Five mirrors and a beam splitter stand on the moulded bench of a spectrophotometer. All six use the same mount, so 18,000 are needed a year. Sizes are in mm from the optic's rear face, x forward along its axis, heights from the bench.

- The optics are discs 25 across. Mirrors are 5 thick and the splitter 1. Light passes through the splitter and out behind it.
- The optic's centre is 26 above the bench.
- The bench has two holes for 2.9 mm thread-forming screws at x = 13, y = ±6.
- A cover closes the room 42 above the bench.
- Behind the two concave mirrors the room's wall crosses the axis at x = -10.1, 6.6° off square.
- In the factory each optic is aimed once with the lamp firing: turned, tilted, and shifted by ±1 along x. After that it must stay put.
- The instrument works at 5 to 35 °C.

Aiming needs three movements, and a separate adjuster for each would be dear at six per instrument. This mount gets them from two slots and a foot that bends.

The slots allow 1.25 mm each way along the axis. Moving both ends alike sets the focus, moving them oppositely turns the optic, and the two screws then lock both. Behind the two concave mirrors, though, a tail with as much plastic behind the aiming screw as beside it, 1.8 mm, would meet the room's wall after 0.9 mm, 0.1 short of the shift needed. So the tail ends 0.5 mm sooner, at x = -8.5; that leaves 0.4 mm to the wall at full shift, and 1.3 mm of plastic behind the aiming screw.

For tilt, only a pad at the front of the foot touches the bench. The rest floats 0.8 mm above it. The seat is moulded leaning back by 0.5°. An M3 screw in the tail presses on the bench and bends the mount upright, so the foot's spring keeps the screw loaded. The 7.1 mm neck is 2.2 mm thick, and 0.5° strains it by 0.0087 x 1.1 / 7.1 = 0.13% on average and about a third more at the pad, which is small. Whether the setting creeps is to be tested.

Injection moulded PBT with 30% glass is stiff and springy enough for this. The optic is bonded in a 25.3 mm seat, with a 22 mm opening behind it for the splitter's light.

CAD program (OpenSCAD, mm):

```openscad
// Optic mount. Two screws lock turn and focus on its pad. It is moulded leaning back; the aiming screw in its tail bends it upright

$fn = 96;

CLEAR = 3.4; // for a 2.9 screw
BENCH_Z = 80;
BEAM_Z = 106;
OPTIC_D = 25;
MOUNT_HOLES = [[13, -6], [13, 6]];
MOUNT_GAP = 0.8;
MOUNT_FOOT = 3;
MOUNT_TAIL = -5.7;
MOUNT_LUG = 5.3;
MOUNT_LEAN = 0.5;
tapped = true;
eps = 0.01;

module rod(d, z0, z1) {
    translate([0, 0, z0]) cylinder(d = d, h = z1 - z0);
}

// A rounded rectangle from the height root, narrowing to the height tip.
module pull(x0, x1, y0, y1, r, root, tip, draft = 1) {
    h = abs(tip - root);
    translate([0, 0, root])
        mirror([0, 0, tip < root ? 1 : 0])
            hull()
                for (x = [x0 + r, x1 - r], y = [y0 + r, y1 - r])
                    translate([x, y, 0])
                        cylinder(r1 = r, r2 = r - h * tan(draft), h = h);
}

// The upright plate, drafted on all four sides, with its top corners chamfered.
module plate(x0, x1, width, root, tip, corner, draft = 0.6) {
    inset = (tip - root) * tan(draft);
    y0 = width / 2;
    y1 = y0 - inset;
    intersection() {
        rotate([90, 0, 0])
            linear_extrude(width + 2, center = true)
                polygon([[x0, root], [x1, root], [x1 - inset, tip], [x0 + inset, tip]]);
        rotate([90, 0, 90])
            linear_extrude(2 * (x1 - x0) + 2, center = true)
                polygon([
                    [-y0, root],
                    [y0, root],
                    [y1 + corner * sin(draft), tip - corner * cos(draft)],
                    [y1 - corner, tip],
                    [-y1 + corner, tip],
                    [-y1 - corner * sin(draft), tip - corner * cos(draft)]
                ]);
    }
}

module slot(separation, d, z0, z1) {
    hull()
        for (x = [-separation / 2, separation / 2])
            translate([x, 0, 0]) rod(d, z0, z1);
}

// A round seat with its floor at z = 0, and the hole behind it.
module seat(d, through, depth = 4, length = 12) {
    rod(d, 0, length);
    rod(through, -depth, eps);
}

difference() {
    union() {
        plate(-2.5, 1.9, 30, MOUNT_GAP, BEAM_Z - BENCH_Z + 14.8, 7);
        pull(-1.5, 18.5, -10, 10, 1.5, MOUNT_GAP, MOUNT_FOOT);
        pull(9, 18.5, -10, 10, 1.5, MOUNT_GAP, 0);
        pull(MOUNT_TAIL - 2.8, 0, -3.3, 3.3, 2, MOUNT_GAP, MOUNT_LUG); // short, to clear the wall behind the concave mirrors
    }
    if (tapped)
        translate([MOUNT_TAIL, 0, 0]) rod(3, 0, MOUNT_LUG + eps);
    for (p = MOUNT_HOLES)
        translate(p) slot(2.5, CLEAR, -eps, MOUNT_FOOT + eps);
    translate([0, 0, BEAM_Z - BENCH_Z])
        rotate([0, 90 - MOUNT_LEAN, 0])
            seat(OPTIC_D + 0.3, OPTIC_D - 3);
}
```
